This is the floor of a 38 kg home robot; everything stands on it.

Datum: midway between the castors; x rearward, y sideways, in mm.
- Shell: the plate must stay within a radius of 235.
- Drive wheels: 165 x 45, axle at x −6, 82.5 high, middles at y ±205. They drop 17 and move back 4.
- Castors: swivels at (±160, ±76); each wheel sweeps a radius of 62.
- M5 screws from below: posts (−65, ±73), (75, ±73); wheel brackets x −124 and 48, y ±151 and ±165; castor pillars (±146, ±147), (±116, 0), (±154, 0); M4, with play, for the shell tabs about (−217, 0), (−105, ±197), (100, ±188), (215, 0).
- Stop nuts, 8 wide, (32.5, ±158).
- From above: battery tray, M5, (−40, ±73), (50, ±73); stair sensors looking down at (116, ±162), (183, 0), M3 at x ±17.
- Underside 25 high. Posts pull 260 N each.
- 150 yearly.

A tall robot wants its weight low, so the plate is 5 mm steel, not aluminium. It is laser cut flat and powder coated. At this thickness M3 and M5 threads can be tapped straight into it for the parts that are screwed from above.

- The outline is a 460 mm disc, 5 mm inside the shell's limit all round.
- The wheel slots are 164 mm long, although a wheel at rest needs only 127 at this height: when it drops 17 mm, it takes up about 150 and moves back.
- The castor wells are 128 mm across, which leaves 2 mm round the sweeping wheel. They break through the rim, and the horns left there are rounded to 5 mm.
- Along the front posts the plate is 359 mm wide, less two 5.5 mm holes. If it took the posts' whole moment there, 4 × 260 × 70 = 73,000 N mm, the stress would be 73,000 / (348 × 5² / 6) = 50 MPa.
- A push from the side bends it along the line from front post to rear post, where the castor wells leave only 192 mm, less two 5.5 mm and two 5 mm holes. With the whole moment there, 4 × 260 × 73 = 76,000 N mm, the stress would be 76,000 / (171 × 5² / 6) = 107 MPa. That is the worse case, and still under half of the 235 MPa at which S235 steel yields.

CAD program (OpenSCAD, mm):

```openscad
// Base plate. The origin lies on its underside, 20 mm ahead of the brief's datum: x here is the brief's x + 20.

$fn = 96;
eps = 0.01;

WALL = 4;  // the mean of a formed 6 mm sheet; fixings and panels lie on its inside, which the tool shapes
BOND = 0.05;
FACET_X = 266;
RIM_SCREW = 27;
BASE_X = 20;
AXLE_X = 14;
TRACK = 410;
BASE_D = 460;
BASE_T = 5;
CLEAR_5 = 5.5;
WHEEL_SLOT = [164, 51];
HORN_R = 5;
CASTOR_BASE = 320;
CASTOR_TRACK = 152;
CASTOR_WELL = 128;
BRIDGE_PILLARS = [[-14, -147], [-44, 0], [-14, 147], [-6, 0]];
CLIFF_PITCH = 34;
CLIFF_EYE = 14;
REAR_CLIFFS_AT = [[136, -162], [136, 162], [203, 0]];  // these look straight down; the middle one 47 behind the castors as it backs
TRAY_SCREWS = [90, 146];
LINK_Y = 158;
PIVOT = [-118, -34.5];
SPRING_X = 40;
BUMP_X = SPRING_X - 1.5;
BRACKET_SCREWS = [for (x = [PIVOT[0], 54], y = [-7, 7]) [x, y]];  // in the fork, and at the tower
FRAME_X = 25;
POST_BASE = 140;
POST_PITCH = 146;
SIDES = [-1, 1];  // left, right

function grid(pitch, x = 0) = [for (i = SIDES, j = SIDES) [x + i * pitch[0] / 2, j * pitch[1] / 2]];

POSTS_AT = grid([POST_BASE, POST_PITCH], FRAME_X);

// in the shells' rim tabs, from the nose; the facet tab is the rear shell's third
RIM_SCREWS = [
    [-196.828, 0],
    [-84.806, -196.812],
    [-84.806, 196.812],
    [119.881, -188.305],
    [119.881, 188.305],
    [FACET_X - WALL - BOND - RIM_SCREW, 0]
];
CASTORS_AT = grid([CASTOR_BASE, CASTOR_TRACK], BASE_X);
BRIDGE_HOLES = [for (way = SIDES, at = BRIDGE_PILLARS)  // front, rear
    [BASE_X + way * (CASTOR_BASE / 2 + at[0]), way * at[1]]];
BRACKET_HOLES = [for (side = SIDES, at = BRACKET_SCREWS) [AXLE_X + at[0], side * LINK_Y + at[1]]];
TRAY_HOLES = grid(TRAY_SCREWS, FRAME_X);
CLIFF_HOLES = [for (at = REAR_CLIFFS_AT, side = SIDES) [at[0] + side * CLIFF_PITCH / 2, at[1]]];

// Round holes of one diameter
module holes(places, d) {
    for (at = places)
        translate(at) circle(d = d);
}

module rounded_rectangle(size, r) {
    offset(r = r) square([size[0] - 2 * r, size[1] - 2 * r], center = true);
}

// A disc, notched for the wheels and castors
module floor_outline() {
    difference() {
        offset(r = HORN_R) offset(delta = -HORN_R)
            difference() {
                translate([BASE_X, 0]) circle(d = BASE_D, $fn = 360);
                for (side = SIDES)
                    translate([AXLE_X, side * (TRACK + WHEEL_SLOT[1]) / 2])
                        rounded_rectangle([WHEEL_SLOT[0], 2 * WHEEL_SLOT[1]], 12);
                holes(CASTORS_AT, CASTOR_WELL, $fn = 180);
            }
        holes(REAR_CLIFFS_AT, CLIFF_EYE);
    }
}

linear_extrude(height = BASE_T)
    difference() {
        floor_outline();
        holes(concat(POSTS_AT, BRACKET_HOLES, BRIDGE_HOLES, RIM_SCREWS), CLEAR_5);
        holes([for (side = SIDES) [AXLE_X + BUMP_X, side * LINK_Y]], 10);  // room for the droop stops' nuts
        // tapped
        holes(CLIFF_HOLES, 3);
        holes(TRAY_HOLES, 5);
    }
```
